When one unit of our battery tower is lowered on another, a connector mates between them. This part is fixed in the lower unit's roof and surrounds the live sockets. Datum: the roof's outer face and the connector's middle, in mm.

- Roof: 3.5 thick, window 36.5 x 96.5, radius 6.25. Countersunk 3.9 x 13 tapping screws come from above at (±17, ±58). A 1.5 sponge gasket under the roof is squeezed to 1.
- Above: a cup, 37 x 97 inside, comes down over the part. Its floor, 35 up, has 6 mm sponge, to be squeezed to 4.
- Below: the socket carrier floats 0.8 each way on two M4 shoulder screws at (0, ±58), seated at -14.5. Its plate's top is at -8.5, with a 3 mm sponge ring, 41 x 101 outside and 4 wide, squeezed to 2. Its towers fill 27 x 87, up to 31.

The cup's sponge and the contacts press with about 40 N, still to be tested. 467 V, IP55; 300,000 a year.

Three seals meet on this part and it stands round 467 V, so I mould it in flame-retardant PBT-GF30, with 1° of draft.

- **Collar.** It rises 31 mm, which leaves the cup's sponge its 4 mm. The 2 mm walls clear the towers by at least 1.8 mm, more than their 0.8 mm float. A 1.2 mm chamfer leads the cup on and leaves a rim about 0.9 mm wide, which takes less force to press into the sponge.
- **Flange.** A land 1 mm high bears on the roof and sets the gasket's squeeze. The ledge round it, out to 52 x 132 mm, holds the gasket. The flange's underside lies at -6.5, 2 mm above the carrier's plate, as the lower sponge needs.
- **Screws.** Four blind bosses take the tapping screws, so no water can follow a thread inside.
- **Posts.** Two posts, 11 mm across, reach down to -14.5. Brass M4 inserts moulded into them give the shoulder screws a metal thread.

The model, in build123d:

```python
"""Socket shroud."""

from math import radians, tan
from build123d import *

DRAFT, FINE_DRAFT = 1, 0.5  # of moulded walls; of ribs and bores
ROOT_R = 0.6
INSERT_FLATS, INSERT_POST = {4: 6, 6: 9, 8: 11}, {4: 11, 6: 16, 8: 19}  # moulded-in inserts
INSERT_L = {4: 9, 6: 13, 8: 15}
INSERT_HEAD = {6: (15, 2), 8: (18, 2)}  # diameter and height of the larger inserts' heads; the M4 used here has none
TAPPER_PILOT = 3.3
TAPPER_BOSS = 8.5
WALL = 3.5
FLOAT_Y = 58
FLANGE, FLANGE_T, FLANGE_SCREW, FLANGE_PILOT = (52, 132, 6), 3, (17, 58), 11.5
LAND_H = 1
FLANGE_GASKET_W = 5
COLLAR = (36, 96, 6)
COLLAR_H = 31
COLLAR_WALL = 2
FLOAT_Z = -14.5
ORIGIN = [(0, 0)]
AS_BUILT = Rot(0, 0, 0)
FLIPPED = Rot(180, 0, 0)


def pair(x, y=0):
    return [(-x, y), (x, y)]


def across(y, x=0):
    return [(x, -y), (x, y)]


def corners(x, y):
    return pair(x, -y) + pair(x, y)


def disc(d):
    with BuildSketch() as sketch:
        Circle(d / 2)
    return sketch.sketch


def oblong(w, h, r=0, grow=0):
    with BuildSketch() as sketch:
        if r:
            RectangleRounded(w + 2 * grow, h + 2 * grow, r + grow)
        else:
            Rectangle(w + 2 * grow, h + 2 * grow)
    return sketch.sketch


def hexagon(flats):
    with BuildSketch() as sketch:
        RegularPolygon(flats / 2, 6, major_radius=False)
    return sketch.sketch


def pad(sketch, z0, z1, at=ORIGIN, draft=0, on=Plane.XY, mode=Mode.ADD):
    """Extrudes the sketch from z0 to z1 over a plane, at each place; with draft it narrows toward z1."""
    solid = extrude(sketch, abs(z1 - z0), dir=(0, 0, 1), taper=draft, mode=Mode.PRIVATE)
    if z1 < z0:
        solid = mirror(solid, Plane.XY, mode=Mode.PRIVATE)
    with Locations(*[on.location * Pos(x, y, z0) for x, y in at]):
        add(solid, mode=mode)


def pocket(sketch, z0, z1, at=ORIGIN, draft=0, on=Plane.XY):
    pad(sketch, z0, z1, at, draft, on, Mode.SUBTRACT)


def cored(d, z0, z1, at=ORIGIN):
    """A hole over a core pin, d across at half its depth."""
    pocket(disc(d + abs(z1 - z0) * tan(radians(FINE_DRAFT))), z0, z1, at, FINE_DRAFT)


def insert_body(d):
    """What the moulding holds of an insert, under z = 0: its hexagon takes the torque and its waist the pull."""
    flats, length = INSERT_FLATS[d], INSERT_L[d]
    with BuildPart(mode=Mode.PRIVATE) as body:
        pad(disc(flats - 1), -length, 0)
        pad(hexagon(flats), -length / 2, 0)
        pad(hexagon(flats), -length, -0.75 * length)
        if d in INSERT_HEAD:
            pad(disc(INSERT_HEAD[d][0]), -INSERT_HEAD[d][1], 0)
    return body.part


def insert_rooms(d, mouth, at, turn=AS_BUILT):
    body = insert_body(d)
    with Locations(*[Pos(x, y, mouth) * turn for x, y in at]):
        add(body, mode=Mode.SUBTRACT)


def round_roots(piece, z, walled=False):
    """Rounds the feet of all that stands on the level z, and of the wall round it."""
    floors = [face for face in piece.faces().filter_by(Plane.XY) if abs(face.center().Z - z) < 1e-4]
    fillet([edge for face in floors for wire in (face.wires() if walled else face.inner_wires()) for edge in wire.edges()], ROOT_R)


def connector_flange(face, inward):
    """A land that bears on the shell's wall, a ledge for the gasket, and four blind screw bosses."""
    ledge, back, screws = face + inward * LAND_H, face + inward * FLANGE_T, corners(*FLANGE_SCREW)
    pad(oblong(*FLANGE, -FLANGE_GASKET_W), ledge, face, draft=DRAFT)
    pad(oblong(*FLANGE), ledge, back, draft=DRAFT)
    pad(disc(TAPPER_BOSS), back, face + inward * (FLANGE_PILOT + COLLAR_WALL), screws, DRAFT)
    cored(TAPPER_PILOT, face, face + inward * FLANGE_PILOT, screws)


under = -WALL - FLANGE_T
with BuildPart() as shroud:
    pad(oblong(*COLLAR), -WALL, COLLAR_H, draft=DRAFT)
    chamfer(shroud.edges().group_by(Axis.Z)[-1], 1.2)
    connector_flange(-WALL, -1)
    pad(disc(INSERT_POST[4]), under, FLOAT_Z, across(FLOAT_Y), DRAFT)
    round_roots(shroud, under)
    pocket(oblong(*COLLAR, -COLLAR_WALL), under, COLLAR_H, draft=DRAFT)
    insert_rooms(4, FLOAT_Z, across(FLOAT_Y), FLIPPED)

result = shroud.part
```
